The outboard end of a wheel drive must hold the wheel's bearings and close the housing against water jets. With the reducer's outer face as datum, two 25 x 47 x 12 bearings lie at 5 to 17 and 26 to 38 mm, a 30 x 47 x 7 shaft seal at 39 to 46, and the turning wheel flange begins at 47. The housing's bore is 104 mm and ends at 8 mm; six M5 screws on a 92 mm circle pass through into the housing. A sliding wheel loads the bearings with about 90 N m of tilting moment and 630 N of weight. Production takes 240 a year.

Bearing alignment and sealing decide this part. It is turned from 6061 from both ends and then drilled in a jig.

A 9 mm flange fits the housing's bore at 103.95 mm. Its groove holds a 2 mm O-ring in a 1.5 mm gap, a squeeze of a quarter. The six screws sit inside that ring, so each needs a sealing washer under its head.

Both bearing seats are 46.99 mm, a light press. A 9 mm wide shoulder with a 41 mm bore stands between them and locates both outer rings. The outer seat runs on to take the seal at the same diameter.

The nose is 58 mm across, which leaves 5.5 mm of wall round the bearings. There, 90 N m gives 90,000 / 10,900 mm³ = 8 MPa. A cone joins nose and flange. The flange's screws see about 4 x 90,000 / (6 x 92) = 650 N each.

The model, in build123d:

```python
"""Bearing carrier; z runs outboard along the wheel's axis, and the reducer's outer face lies at z = 90."""

import math
from build123d import *

PLAY, BEARING_PRESS = 0.05, 0.01  # of a pilot in its bore; of a bearing's ring on its seat
CLEAR = {3: 3.4, 4: 4.5, 5: 5.5, 6: 6.6, 8: 9}  # clearance holes, ISO 273
DRUM_BORE = 104
RING_GROOVE = 2.6
RING_ROOT = 101
REDUCER_END = 90
REDUCER_PCD = 92
REDUCER_SCREWS = 6
WHEEL_BEARING = (25, 47, 12)
NUT_Z = 88
NUT_L = 7
INNER_Z, OUTER_Z = NUT_Z + NUT_L, 116  # the two wheel bearings
CARRIER_T, CARRIER_NOSE, CARRIER_END = 9, 58, 136


def polar(d, angles):
    return [(d / 2 * math.cos(math.radians(a)), d / 2 * math.sin(math.radians(a))) for a in angles]


REDUCER_HOLES = polar(REDUCER_PCD, range(0, 360, 360 // REDUCER_SCREWS))


def revolved(profile):
    """A round body about z from its (radius, z) section."""
    with BuildPart(mode=Mode.PRIVATE) as body:
        with BuildSketch(Plane.XZ):
            Polygon(*profile, align=None)
        revolve(axis=Axis.Z)
    return body.part


def ring(outer, inner, low, high):
    return revolved([(inner / 2, low), (outer / 2, low), (outer / 2, high), (inner / 2, high)])


SPIGOT_R = (DRUM_BORE - PLAY) / 2
CARRIER_GROOVE_Z = REDUCER_END + 2.5


def carrier_profiles():
    """Outside and bore of the bearing carrier, without the seal's groove."""
    seat, shoulder, nose, top = (WHEEL_BEARING[1] - BEARING_PRESS) / 2, WHEEL_BEARING[1] / 2 - 3, CARRIER_NOSE / 2, REDUCER_END + CARRIER_T
    outside = [(SPIGOT_R - 0.5, REDUCER_END), (SPIGOT_R, REDUCER_END + 0.5), (SPIGOT_R, top - 0.5), (SPIGOT_R - 0.5, top), (nose + 6, top), (nose, top + 12), (nose, CARRIER_END - 1), (nose - 1, CARRIER_END)]
    inboard = [(seat + 0.5, REDUCER_END), (seat, REDUCER_END + 1), (seat, INNER_Z + WHEEL_BEARING[2]), (shoulder, INNER_Z + WHEEL_BEARING[2])]
    outboard = [(shoulder, OUTER_Z), (seat, OUTER_Z), (seat, CARRIER_END - 1), (seat + 0.4, CARRIER_END)]
    return outside, inboard, outboard


outside, inboard, outboard = carrier_profiles()
with BuildPart() as carrier:
    add(revolved(outside + (inboard + outboard)[::-1]))
    add(ring(DRUM_BORE, RING_ROOT, CARRIER_GROOVE_Z, CARRIER_GROOVE_Z + RING_GROOVE), mode=Mode.SUBTRACT)
    with Locations(*REDUCER_HOLES):
        Hole(CLEAR[5] / 2)

result = carrier.part
```
